- Closes the rod end of a 100 mm air cylinder and houses its rod bearings. Depths run inward from the centre of the outer face.
- Barrel: end face at depth 21.5, bore 100, sealed by an O-ring 97 × 1.5; M6 threads on 100.5 × 62.5 mm. Its six T-slots for switches, two in each side but the top, 21.3 mm either side of centre, run on through the cover.
- Piston rod, 20 mm: bush 20 × 23 × 15, and a seal 20 × 28 × 5 with a 2 mm wiper. Spanner flats on the rod can reach depth 2.
- Guide rods, 12 mm: bushes 12 × 14 × 15 in two opposite corners of an 89 mm square. The other two corners need M10 mounting threads.
- Piston: a soft ring lands at depth 22.5. Inside 39 mm diameter, and outside the soft ring, there is room to depth 25.7.
- Air: G1/8 on top, 10.5 deep, 20 mm off centre.
- Loads: 10 bar; 899 N sideways on the rod bush.
- Mass well below a solid plate's 0.75 kg; 5,000 a year.

The rod's bush and seal need more length than the cover has, so a 35 mm boss rises 3 mm above the landing floor into the room inside the piston. The bush seat then runs from depth 25.5 to 10.5, and the seal groove from 9.5 to 4. Only 1 mm of wall separates them, so the bush must be pressed in with care.

A wall 2 mm thick backs the seal's heel. The wiper starts at the floor of a recess 2 mm deep, so the rod's flats come up to its edge at most.

The part is die-cast in A380, because pockets and hollows are needed for mass. The bearing seats are cast undersize and bored. Both guide bushes press in from the joint face against shoulders at depth 6.5; beyond them the holes are 12.5 mm, clear of the rods. Impregnation after machining closes pores that the cuts open.

The part in CadQuery (millimetres):

```python
"""Front cover: z is the depth from its outer face, +y is up. With front=False the functions shape the cylinder's rear cover, which shares most of the casting."""

import math
import cadquery as cq

BORE = 100
COVER_W = 114  # at the joint face
COVER_T = 21.5
SHOULDER_Y, SHOULDER_R = 42.5, 30  # the sides curve in from this height, on this radius
CORNER_R = 2
EDGE = 0.3  # broken edges
LEAD_IN = 0.5
SLOT_AT = 21.3
SLOT_SIDES = (90, 180, 270)  # from the top
SLOT_W, SLOT_MOUTH = 6.5, 5.2
SLOT_FLOOR, SLOT_LIP = 51.9, 55.2  # from the axis
SLOT_R = 0.6
MOUNT_PITCH = 89
MOUNT_D = 10
RING_D, RING_DEPTH, RING_R = 15.2, 2, 0.5
CENTRING_D, CENTRING_DEPTH = 12, 2.6
SCREW_X, SCREW_Y = 100.5, 62.5
SCREW_CLEAR = 6.6
SCREW_SINK_D, SCREW_SINK, SINK_EDGE = 11, 6.2, 0.2
POCKET_OUT, POCKET_IN, POCKET_DEPTH = 49.8, 27.4, 17.5
POCKET_DRAFT = 4
RIB_W = 13.5
TIP_R, HEEL_R = 6.5, 12  # outer and inner corners of a pocket
FLOOR_R, RIM_OUT_R, RIM_IN_R = 4, 1, 6
PORT_X, PORT_Z = -20, 10.5
PORT_D = 9.73
PORT_DRILL = 8.8
PORT_THREAD_L, PORT_DRILL_L = 8, 13
PASSAGE_D, PASSAGE_L = 6, 20
PAD_TOP, PAD_START = 57.1, 0.5
PAD_W_OUT, PAD_W_IN, PAD_R = 17, 20, 2.5
BOSS_R, BOSS_FOOT_R, BOSS_BLEND = 8.3, 5, 1
DRAFT, CORE_DRAFT, PIN_DRAFT = 1, 2.5, 1.25
STOCK = 0.5  # on machined faces
MOUNT_CORE_D = 8.9  # the cored hole of a mounting thread, at its wide, inner end; the drill opens the rest
PARTING = COVER_T + STOCK
FLOOR_Z = 22.5  # the chamber's floor, on which the buffers land
CORE_Z, CORE_R, CORE_FILLET = 5, 23, 1  # hollow behind the central pad
CHANNEL_W, CHANNEL_END, AIR_END = 8, 41.5, 36  # hollow ribs and air channel
AIR_STEP, AIR_STEP_W = (-15, 40.5), 5  # end and width of a shallow step beside the air channel
BOSS_WALL = 4  # metal that the coring leaves round each mounting thread and guide bush
WELL_W, WELL_X, WELL_Y, WELL_IN = 5, 30.5, 51, 53.7  # a well cores each corner from the joint face; its centres keep within this y, but outside this x and radius
WELL_TAIL = 20  # across from the port it runs on to this x
REAR_PIN, REAR_PIN_D, REAR_PIN_Z = (41, 34), 5, 5.5  # cores the end of each rib from the joint face
FRONT_PIN, FRONT_PIN_D = (38.6, 32.6), 6  # the same in the front cover, from the outer face, clear of the bushes
TROUGH_AT, TROUGH_L, TROUGH_W, TROUGH_DEPTH = 53, 30, 3.4, 3  # shallow troughs in the joint face, where the side walls meet the floor
ROOT_R = 0.6  # cast inside corners
SPIGOT_D, SPIGOT_ID, SPIGOT_Z = BORE - 0.1, 93, 25.5
GROOVE_W, GROOVE_DEPTH = 2, 1.15  # depth from the sealed face
COVER_GROOVE_Z = 22.6
ROD_BUSH_D, GUIDE_BUSH_D, BUSH_L = 23, 14, 15  # H7 seats; bushes to ISO 3547 come 0.03 to 0.07 larger and close to size
ROD_CLEAR, GUIDE_CLEAR = 21, 12.5
HUB_D, HUB_Z = 35, SPIGOT_Z  # boss round the rod bush
SEAL_D, SEAL_L, SEAL_PLAY, WIPER_L = 28, 5, 0.5, 2  # its groove is longer than the seal by the play
SEAL_MOUTH, SEAL_Z = 23, 4  # the wall that backs the seal's heel: its bore and its inner face
SEAL_END = SEAL_Z + SEAL_L + SEAL_PLAY
WIPER_RECESS_D, WIPER_Z = 27, SEAL_Z - WIPER_L  # the wiper lies sunk, clear of the rod's flats


def corners(width, height):
    return [(sx * width / 2, sy * height / 2) for sx, sy in ((1, 1), (-1, 1), (-1, -1), (1, -1))]


def polar(radius, degrees):
    return radius * math.cos(math.radians(degrees)), radius * math.sin(math.radians(degrees))


def tan(degrees):
    return math.tan(math.radians(degrees))


def turn(degrees):
    return cq.Location((0, 0, 0), (0, 0, 1), degrees)


MOUNTS = corners(MOUNT_PITCH, MOUNT_PITCH)
FRONT_MOUNTS, GUIDES = MOUNTS[0::2], MOUNTS[1::2]
SCREWS = corners(SCREW_X, SCREW_Y)
SLOTS = [turn(side) * cq.Location((x, 0, 0)) for side in SLOT_SIDES for x in (-SLOT_AT, SLOT_AT)]
JOINT_FACE = cq.Plane((0, 0, PARTING), (1, 0, 0), (0, 0, -1))  # as cast, looking into the cover, so its y points down
PORT_FACE = cq.Plane((PORT_X, PAD_TOP, PORT_Z), (1, 0, 0), (0, 1, 0))


def placed(solid, places):
    """Copies of a solid at points or locations."""
    return cq.Workplane().pushPoints(places).eachpoint(lambda loc: solid.val().moved(loc))


def profile(workplane, first, *rest):
    """A closed outline through (x, y) points; a third value is the radius that rounds the corner."""
    path = workplane.moveTo(*first)
    for before, (x, y, *radius), after in zip((first, *rest), rest, (*rest[1:], first)):
        if not any(radius):
            path = path.lineTo(x, y)
            continue
        r, corner = radius[0], cq.Vector(x, y)
        back = (cq.Vector(*before[:2]) - corner).normalized()
        ahead = (cq.Vector(*after[:2]) - corner).normalized()
        half = back.getAngle(ahead) / 2
        start, end = corner + back * (r / math.tan(half)), corner + ahead * (r / math.tan(half))
        middle = corner + (back + ahead).normalized() * (r / math.sin(half) - r)
        path = path.lineTo(start.x, start.y).threePointArc(middle, end)
    return path.close()


def outline(width):
    """The square section, with its left and right sides curving in to the corners."""
    half = width / 2
    top = half - SHOULDER_R + math.sqrt(SHOULDER_R**2 - (half - SHOULDER_Y) ** 2)
    path = cq.Workplane().moveTo(top, -half)
    for s in (1, -1):
        path = (
            path.radiusArc((s * half, -s * SHOULDER_Y), -SHOULDER_R)
            .lineTo(s * half, s * SHOULDER_Y)
            .radiusArc((s * top, s * half), -SHOULDER_R)
            .lineTo(-s * top, s * half)
        )
    return cq.Sketch().face(path.close().val()).vertices("<Y or >Y").fillet(CORNER_R)


def slot_section(z, grow=0.0):
    """A T-slot that opens toward +y; grow widens it all round, for draft."""
    side, mouth = SLOT_W / 2 + grow, SLOT_MOUTH / 2 + grow
    floor, lip, top = SLOT_FLOOR - grow, SLOT_LIP + grow, SLOT_LIP + 3
    return profile(
        cq.Workplane(origin=(0, 0, z)),
        (mouth, top), (-mouth, top), (-mouth, lip), (-side, lip, SLOT_R),
        (-side, floor, SLOT_R), (side, floor, SLOT_R), (side, lip, SLOT_R), (mouth, lip),
    ).val()


def turned(*points):
    """A solid of revolution about z through (radius, z) points."""
    return profile(cq.Workplane("XZ"), *points).revolve(360, (0, 0, 0), (0, 1, 0))


def core_pin(d, root_z, tip_z, tip_r=0.0, draft=CORE_DRAFT):
    """A drafted pin of the die, d across at its root."""
    return turned((0, root_z), (d / 2, root_z), (d / 2 - abs(tip_z - root_z) * tan(draft), tip_z, tip_r), (0, tip_z))


def bore_cut(d, mouth_z, floor_z, lead=0.0, point=0.0):
    """A hole from mouth_z to floor_z, with a 45 degree lead-in, and a drill point of the given angle."""
    way, r = math.copysign(1, floor_z - mouth_z), d / 2
    mouth = [(r + lead, mouth_z), (r, mouth_z + way * lead)] if lead else [(r, mouth_z)]
    return turned((0, mouth_z), *mouth, (r, floor_z), (0, floor_z + (way * r / tan(point / 2) if point else 0)))


def pocket_section(depth):
    """The kidney outline of the top pocket at a depth below the outer face."""
    draft = math.radians(POCKET_DRAFT)

    def round_over(radius, below):
        run = max(radius * (1 - math.sin(draft)) - below - 0.02, 0)
        rise = radius * math.sin(draft) + run
        return radius * math.cos(draft) + run * math.tan(draft) - math.sqrt(radius**2 - rise**2)

    wall = -depth * math.tan(draft) - round_over(FLOOR_R, POCKET_DEPTH - depth)
    out, inward = wall + round_over(RIM_OUT_R, depth), wall + round_over(RIM_IN_R, depth)
    tip_angle = 45 + math.degrees(math.asin((RIB_W / 2 + TIP_R) / (POCKET_OUT - TIP_R)))
    heel_angle = 45 + math.degrees(math.asin((RIB_W / 2 + HEEL_R) / (POCKET_IN + HEEL_R)))
    tip_r, heel_r, outer_r, inner_r = TIP_R + out, HEEL_R + out, POCKET_OUT + out, POCKET_IN - inward
    tip, heel = cq.Vector(*polar(outer_r - tip_r, tip_angle)), cq.Vector(*polar(inner_r + heel_r, heel_angle))
    span = tip - heel
    flank_angle = math.atan2(span.y, span.x) - math.acos((heel_r - tip_r) / span.Length)
    flank = cq.Vector(math.cos(flank_angle), math.sin(flank_angle))
    right = [cq.Vector(*polar(inner_r, heel_angle)), heel + flank * heel_r, tip + flank * tip_r, cq.Vector(*polar(outer_r, tip_angle))]
    ring = right + [cq.Vector(-p.x, p.y) for p in reversed(right)]
    radii = [-heel_r, 0, -tip_r, -outer_r, -tip_r, 0, -heel_r, inner_r]
    path = cq.Workplane(origin=(0, 0, depth)).moveTo(ring[0].x, ring[0].y)
    for end, radius in zip(ring[1:] + ring[:1], radii):
        path = path.radiusArc((end.x, end.y), radius) if radius else path.lineTo(end.x, end.y)
    return path.close().val()


def pocket():
    rim = [RIM_IN_R * (1 - math.cos(math.radians(a))) for a in range(0, 90, 10)]
    floor = [POCKET_DEPTH - FLOOR_R * (1 - math.cos(math.radians(a))) for a in range(90, -1, -15)]
    wall = [rim[-1] + (floor[0] - rim[-1]) * k / 7 for k in range(1, 7)]
    return cq.Workplane(obj=cq.Solid.makeLoft([pocket_section(depth) for depth in rim + wall + floor]))


def port_pocket():
    """The top pocket, whose floor rises over the air passage."""
    crown = PORT_Z - BOSS_R
    flank = lambda z: (PORT_X + BOSS_R + (z - PORT_Z) * tan(POCKET_DRAFT), z)
    boss = profile(
        cq.Workplane("XZ"),
        (-POCKET_OUT, crown), (*flank(crown), BOSS_R), flank(COVER_T), (-POCKET_OUT, COVER_T),
    ).extrude(-COVER_W / 2)
    foot = profile(
        cq.Workplane("XZ"),
        (PORT_X, PORT_Z), flank(PORT_Z), (*flank(POCKET_DEPTH), BOSS_FOOT_R), (0, POCKET_DEPTH), (0, COVER_T), (PORT_X, COVER_T),
    ).extrude(-COVER_W / 2)
    across = pocket().cut(boss).faces().filter(lambda f: f.geomType() != "BSPLINE" and 0.1 < f.Center().z < POCKET_DEPTH - 0.1)
    return across.edges("(not |Y) or >Z").fillet(BOSS_BLEND).cut(foot)


def cover_skin():
    """What both covers share: drafted body, slots, pockets, port pad, spigot and the cores that draw outward."""
    cover = (
        cq.Workplane(JOINT_FACE)
        .placeSketch(outline(COVER_W))
        .extrude(PARTING, taper=DRAFT)
        .faces("<Z").edges().fillet(EDGE)
    )
    # sensor slots
    slot = cq.Workplane(obj=cq.Solid.makeLoft([slot_section(0, PARTING * tan(DRAFT)), slot_section(PARTING)], True))
    cover = cover.cut(placed(slot, SLOTS))
    # port pad, with stock
    pad = profile(
        cq.Workplane("XZ", origin=(PORT_X, PAD_TOP + 2 * STOCK, 0)),
        (PAD_W_IN / 2, PARTING), (-PAD_W_IN / 2, PARTING), (-PAD_W_OUT / 2, PAD_START, PAD_R), (PAD_W_OUT / 2, PAD_START, PAD_R),
    ).extrude(4 * STOCK)
    cover = cover.union(pad)
    # chamber floor and spigot, with stock
    rise = SPIGOT_Z - FLOOR_Z
    cover = cover.union(turned(
        (0, COVER_T), (BORE / 2 + 2, COVER_T), (BORE / 2 + 2, PARTING), (SPIGOT_D / 2 + STOCK, PARTING, ROOT_R),
        (SPIGOT_D / 2 + STOCK - rise * tan(CORE_DRAFT), SPIGOT_Z), (SPIGOT_ID / 2 + rise * tan(2 * CORE_DRAFT), SPIGOT_Z),
        (SPIGOT_ID / 2, FLOOR_Z, ROOT_R), (0, FLOOR_Z),
    ))
    # pockets
    cover = cover.cut(port_pocket()).cut(placed(pocket(), [turn(side) for side in SLOT_SIDES]))
    # rings round the corner holes, cored counterbores
    ring = turned(
        (0, -1), (RING_D, -1), (RING_D, 0), (RING_D / 2, 0, EDGE),
        (RING_D / 2 - RING_DEPTH * tan(2 * CORE_DRAFT), RING_DEPTH, RING_R), (0, RING_DEPTH),
    )
    cover = cover.cut(placed(ring, MOUNTS))
    return cover.cut(placed(core_pin(SCREW_SINK_D - 1.4 * STOCK, 0, SCREW_SINK - STOCK, ROOT_R), SCREWS))


def cover_outside(front):
    """The casting as the outer half of the die forms it."""
    cover = cover_skin()
    if not front:
        return cover.cut(core_pin(CENTRING_D - 1.4 * STOCK, 0, CENTRING_DEPTH - STOCK, ROOT_R))
    return (
        cover.union(turned((0, FLOOR_Z), (HUB_D / 2, FLOOR_Z), (HUB_D / 2 - (HUB_Z - FLOOR_Z) * tan(CORE_DRAFT), HUB_Z), (0, HUB_Z)))
        .cut(core_pin(WIPER_RECESS_D, 0, WIPER_Z, ROOT_R))
        .cut(core_pin(SEAL_MOUTH - STOCK, WIPER_Z, SEAL_END - STOCK, ROOT_R))
        .cut(placed(core_pin(GUIDE_CLEAR - STOCK, RING_DEPTH, COVER_T - BUSH_L + STOCK), GUIDES))
        .cut(placed(core_pin(FRONT_PIN_D, 0, POCKET_DEPTH, CORE_FILLET), corners(2 * FRONT_PIN[0], 2 * FRONT_PIN[1])))
    )


def well(corner, hole_d):
    """The well beside a corner hole of that size."""
    x = MOUNT_PITCH / 2 - hole_d / 2 - BOSS_WALL - WELL_W / 2
    low = lambda at: (at, math.sqrt(WELL_IN**2 - at**2))
    centres = [low(x), (x, WELL_Y), (WELL_TAIL if corner == MOUNTS[0] else WELL_X, WELL_Y), low(WELL_X)]
    hollow = (
        cq.Workplane(JOINT_FACE)
        .polyline(centres).close()
        .offset2D(WELL_W / 2)
        .extrude(PARTING - CORE_Z, taper=CORE_DRAFT)
        .edges("<Z").fillet(CORE_FILLET)
    )
    if corner[0] < 0:
        hollow = hollow.mirror("YZ")
    if corner[1] > 0:
        hollow = hollow.mirror("XZ")
    return hollow


def core_plan(workplane):
    """The central hollow with its four hollow ribs, on a workplane whose y points down."""
    half = CHANNEL_W / 2
    blend = half + CORE_FILLET  # from a rib's axis to the centres of its root fillets
    root = math.sqrt((CORE_R + CORE_FILLET) ** 2 - blend**2)
    touch = CORE_R / (CORE_R + CORE_FILLET)

    def at(angle, along, side):
        (ax, ay), (sx, sy) = polar(along, angle), polar(side, angle + 90)
        return ax + sx, ay + sy

    path = workplane.moveTo(*at(315, root * touch, blend * touch))
    for angle in (45, 135, 225, 315):
        path = (
            path.radiusArc(at(angle, root * touch, -blend * touch), -CORE_R)
            .radiusArc(at(angle, root, -half), CORE_FILLET)
            .lineTo(*at(angle, CHANNEL_END, -half))
        )
        if angle == 225:  # air channel behind the port
            tip, bend = cq.Vector(*polar(CHANNEL_END, angle)), cq.Vector(PORT_X, -AIR_END)
            run = (bend - tip).normalized()
            out = cq.Vector(run.y, -run.x) * half
            start, end = tip + out, bend + out
            elbow_x = PORT_X + blend
            elbow_y = elbow_x - blend * math.sqrt(2)
            path = (
                path.radiusArc((start.x, start.y), -half)
                .lineTo(end.x, end.y)
                .radiusArc((PORT_X + half, -AIR_END), -half)
                .lineTo(PORT_X + half, elbow_y)
                .radiusArc(at(angle, -(elbow_x + elbow_y) / math.sqrt(2), half), CORE_FILLET)
            )
        else:
            path = path.threePointArc(at(angle, CHANNEL_END + half, 0), at(angle, CHANNEL_END, half))
        path = path.lineTo(*at(angle, root, half)).radiusArc(at(angle, root * touch, blend * touch), CORE_FILLET)
    return path.close()


def cover_cores(front):
    # The hollows that the inner half of the die forms
    chamber_floor = cq.Plane((0, 0, FLOOR_Z), (1, 0, 0), (0, 0, -1))
    hollow = core_plan(cq.Workplane(chamber_floor)).extrude(FLOOR_Z - CORE_Z, taper=CORE_DRAFT)
    if front:
        hollow = hollow.cut(turned((0, CORE_Z), (HUB_D / 2 + (FLOOR_Z - CORE_Z) * tan(CORE_DRAFT), CORE_Z), (HUB_D / 2, FLOOR_Z), (0, FLOOR_Z)))
    hollow = hollow.edges("<Z").fillet(CORE_FILLET)
    for corner in MOUNTS:
        hollow = hollow.union(well(corner, GUIDE_BUSH_D if front and corner in GUIDES else MOUNT_D))
    step_x, step_y = AIR_STEP[0] - PORT_X, AIR_END - AIR_STEP[1]
    step = (
        cq.Workplane(chamber_floor)
        .pushPoints([(PORT_X, -AIR_END)])
        .slot2D(2 * math.hypot(step_x, step_y) + AIR_STEP_W, AIR_STEP_W, math.degrees(math.atan2(step_y, step_x)))
        .extrude(FLOOR_Z - POCKET_DEPTH, taper=2 * CORE_DRAFT)
        .edges("<Z").fillet(CORE_FILLET)
    )
    troughs = (
        cq.Workplane(JOINT_FACE)
        .polarArray(TROUGH_AT, 0, 360, 4)
        .slot2D(TROUGH_L, TROUGH_W, 90)
        .extrude(TROUGH_DEPTH, taper=2 * CORE_DRAFT)
        .edges("<Z").fillet(CORE_FILLET)
    )
    screw_pin = core_pin(SCREW_CLEAR + 2 * (PARTING - SCREW_SINK) * tan(PIN_DRAFT), PARTING, SCREW_SINK - STOCK, draft=PIN_DRAFT)  # cast to size
    mount_pin = core_pin(MOUNT_CORE_D, PARTING, RING_DEPTH, draft=PIN_DRAFT)
    hollow = (
        hollow.union(step)
        .union(troughs)
        .union(placed(screw_pin, SCREWS))
        .union(placed(mount_pin, FRONT_MOUNTS if front else MOUNTS))
    )
    if not front:
        return hollow.union(placed(core_pin(REAR_PIN_D, PARTING, REAR_PIN_Z, CORE_FILLET), corners(2 * REAR_PIN[0], 2 * REAR_PIN[1])))
    return (
        hollow.union(core_pin(ROD_BUSH_D - STOCK, HUB_Z, HUB_Z - BUSH_L + STOCK))
        .union(core_pin(ROD_CLEAR - 1.4 * STOCK, HUB_Z - BUSH_L + STOCK, SEAL_END - STOCK))
        .union(placed(core_pin(GUIDE_BUSH_D - STOCK, PARTING, COVER_T - BUSH_L + STOCK), GUIDES))
    )


def machined_cover(front):
    """The casting with the cuts that both covers get."""
    mounts = FRONT_MOUNTS if front else MOUNTS
    spigot, root = SPIGOT_D / 2, BORE / 2 - GROOVE_DEPTH
    cover = cover_outside(front).cut(cover_cores(front))
    # joint face, spigot and O-ring groove
    cover = cover.cut(turned(
        (spigot, COVER_T), (COVER_W, COVER_T), (COVER_W, SPIGOT_Z), (spigot - EDGE, SPIGOT_Z), (spigot, SPIGOT_Z - EDGE),
        (spigot, COVER_GROOVE_Z + GROOVE_W), (root, COVER_GROOVE_Z + GROOVE_W), (root, COVER_GROOVE_Z), (spigot, COVER_GROOVE_Z),
    ))
    cover = cover.cut(placed(bore_cut(SCREW_SINK_D, 0, SCREW_SINK, lead=SINK_EDGE), SCREWS))
    cover = cover.cut(placed(bore_cut(MOUNT_D, 0, COVER_T), mounts))
    # port
    cover = cover.cut(cq.Workplane(PORT_FACE).box(2 * PAD_W_IN, 2 * COVER_T, 4 * STOCK, centered=(True, True, False)))
    for bore in (
        bore_cut(PORT_D, 0, -PORT_THREAD_L),
        bore_cut(PORT_DRILL, 0, -PORT_DRILL_L, point=140),
        bore_cut(PASSAGE_D, 0, -PASSAGE_L, point=140),
    ):
        cover = cover.cut(placed(bore, [PORT_FACE.location]))
    return cover


# Its outer face repeats the rear cover's pockets
cover = (
    machined_cover(True)
    .cut(bore_cut(ROD_BUSH_D, HUB_Z, HUB_Z - BUSH_L, lead=LEAD_IN))
    .cut(bore_cut(ROD_CLEAR, 0, HUB_Z))
    .cut(bore_cut(SEAL_MOUTH, WIPER_Z, SEAL_Z, lead=LEAD_IN))
    .cut(bore_cut(SEAL_D, SEAL_Z, SEAL_END))
    .cut(placed(bore_cut(GUIDE_BUSH_D, COVER_T, COVER_T - BUSH_L, lead=LEAD_IN), GUIDES))
    .cut(placed(bore_cut(GUIDE_CLEAR, RING_DEPTH, COVER_T, lead=LEAD_IN), GUIDES))
)

result = cover
```
